An oil cooler on a tank lid needs a housing to hold core and fan and guide air between them. Yearly need: 400.

Datum: front right stud, at its spacer's top, 10 mm above the oily lid. Seen from the front:

- M6 studs: at the datum; 296 mm back; 296 back and 86 left. A plain 6 mm pin: 48 back, 48 left. All end 10 mm above the datum.
- Core: 267 long front to back, 173 high, 42 thick, 1.5 kg. Centre 148 back, 79 left; top 180 up, with pipe ports on it. Each end has two M6 threads, 58 and 122 below the top, 12 right of the core.
- Fan: 120 × 120 × 38, 0.26 kg, holes at 105, blades from 54 to 110 diameter. It goes right of the core; fingers must stay out.
- A 24 V socket with M16 neck faces forward.
- Room: 15 right and 313 back, inside a lid rim that ends 11 up; 110 left. Blocks fill the front from 10 left, up to 9 back; as far as 82 left they end 47 up, which leaves room for a plug above them.
- Core and fan go in before mounting.

Core and fan weigh under 2 kg together, so 1.5 mm sheet steel is enough. One cross-shaped blank is cut by laser, folded four times into an open box, 270 × 180 × 114 mm, and powder coated. The corners stay open and nothing is welded.

- **Air:** the fan sits on the closed wall and the core nearly fills the open side. The 32.5 mm between them lets air from a 120 mm fan spread over a 267 mm core.
- **Grille:** four rings of 5 mm slots cover the blades' path, from 27.5 to 56.5 mm radius. They are too narrow for a finger.
- **Top:** it stops 1 mm short of the core, whose top is level with it and would otherwise hit the sheet.
- **Feet:** once the core is in, no nut can be reached inside. Three ears therefore carry the floor out to the studs, passing under end walls that stop 1.5 mm above it. The blocks leave no room for a fourth ear, so a hole in the floor drops over the plain pin.

The part in CadQuery (millimetres):

```python
"""Shroud.

x runs to the front, y up and z to the left, from the fan's wall to the core.
The origin is the middle of that wall's outside: 148 back, 90 up and 14 right of the datum.
"""

import math
import cadquery as cq

M4_CLEAR = 4.5
M6_CLEAR = 6.6
SHROUD_L = 270
SHROUD_H = 180
SHROUD_D = 114
SHROUD_TOP = 71
SHROUD_T = 1.5
CORE_SCREWS, SOCKET_AT, SOCKET_HOLE = [(32, 60), (-32, 60)], (59, 28), 16.5
COOLER_EARS, COOLER_REST, COOLER_EAR_W = [(148, 14), (-148, 14), (-148, 100)], (100, 62), 16  # x and z of three studs with nuts, and of a plain pin
COOLER_FEET = [*COOLER_EARS, COOLER_REST]
FAN_PITCH = 105
GRILLE_RS = (30, 38, 46, 54)
GRILLE_W = 5
GRILLE_ARC = 74
FAN_SCREWS = [(x * FAN_PITCH / 2, y * FAN_PITCH / 2) for x in (-1, 1) for y in (-1, 1)]


def channel(width, height, t, length):
    """A folded channel along y, open to +z, with an inner radius of one thickness."""
    body = (
        cq.Workplane("XY")
        .box(width, length, height, centered=(True, True, False))
        .edges("<Z and |Y")
        .fillet(2 * t)
    )
    inside = (
        cq.Workplane("XY", origin=(0, 0, t))
        .box(width - 2 * t, length + 2 * t, height, centered=(True, True, False))
        .edges("<Z and |Y")
        .fillet(t)
    )
    return body.cut(inside)


def polar(r, angle, along=0):
    """The point at a radius and an angle, moved along the tangent there."""
    a = math.radians(angle)
    return (r * math.cos(a) - along * math.sin(a), r * math.sin(a) + along * math.cos(a))


def grille():
    slots = cq.Workplane("XY")
    for r in GRILLE_RS:
        inner, outer = r - GRILLE_W / 2, r + GRILLE_W / 2
        for middle in (0, 90, 180, 270):
            start, end = middle - GRILLE_ARC / 2, middle + GRILLE_ARC / 2
            slots = (
                slots.moveTo(*polar(inner, start))
                .threePointArc(polar(inner, middle), polar(inner, end))
                .threePointArc(polar(r, end, GRILLE_W / 2), polar(outer, end))
                .threePointArc(polar(outer, middle), polar(outer, start))
                .threePointArc(polar(r, start, -GRILLE_W / 2), polar(inner, start))
                .close()
            )
    return slots


def shroud_ears(plane):
    ears = cq.Workplane(plane)
    for x, z in COOLER_EARS:
        middle = SHROUD_L / 2 - COOLER_EAR_W
        length = 2 * (abs(x) - middle) + COOLER_EAR_W
        ears = ears.moveTo(math.copysign(middle, x), z).slot2D(length, COOLER_EAR_W)
    return ears


floor = cq.Plane(origin=(0, -SHROUD_H / 2, 0), xDir=(1, 0, 0), normal=(0, -1, 0))

shroud = (
    channel(SHROUD_L, SHROUD_D, SHROUD_T, SHROUD_H - 4 * SHROUD_T)
    .union(
        channel(SHROUD_H, SHROUD_D, SHROUD_T, SHROUD_L - 4 * SHROUD_T)
        .rotate((0, 0, 0), (0, 0, 1), 90)
    )
    .cut(
        cq.Workplane("XY", origin=(0, SHROUD_H / 2, SHROUD_TOP))
        .box(SHROUD_L, 4 * SHROUD_T, SHROUD_D, centered=(True, True, False))
    )  # leaves the core's header free
    .cut(grille().extrude(SHROUD_T))
    .cut(cq.Workplane("XY").pushPoints(FAN_SCREWS).circle(M4_CLEAR / 2).extrude(SHROUD_T))
    .cut(cq.Workplane("YZ").pushPoints(CORE_SCREWS).circle(M6_CLEAR / 2).extrude(SHROUD_L, both=True))
    .cut(
        cq.Workplane("YZ", origin=(SHROUD_L / 2, 0, 0))
        .moveTo(*SOCKET_AT)
        .circle(SOCKET_HOLE / 2)
        .extrude(-SHROUD_T)
    )
    .union(shroud_ears(floor).extrude(-SHROUD_T))
    .cut(cq.Workplane(floor).pushPoints(COOLER_FEET).circle(M6_CLEAR / 2).extrude(-SHROUD_T))
)

result = shroud
```
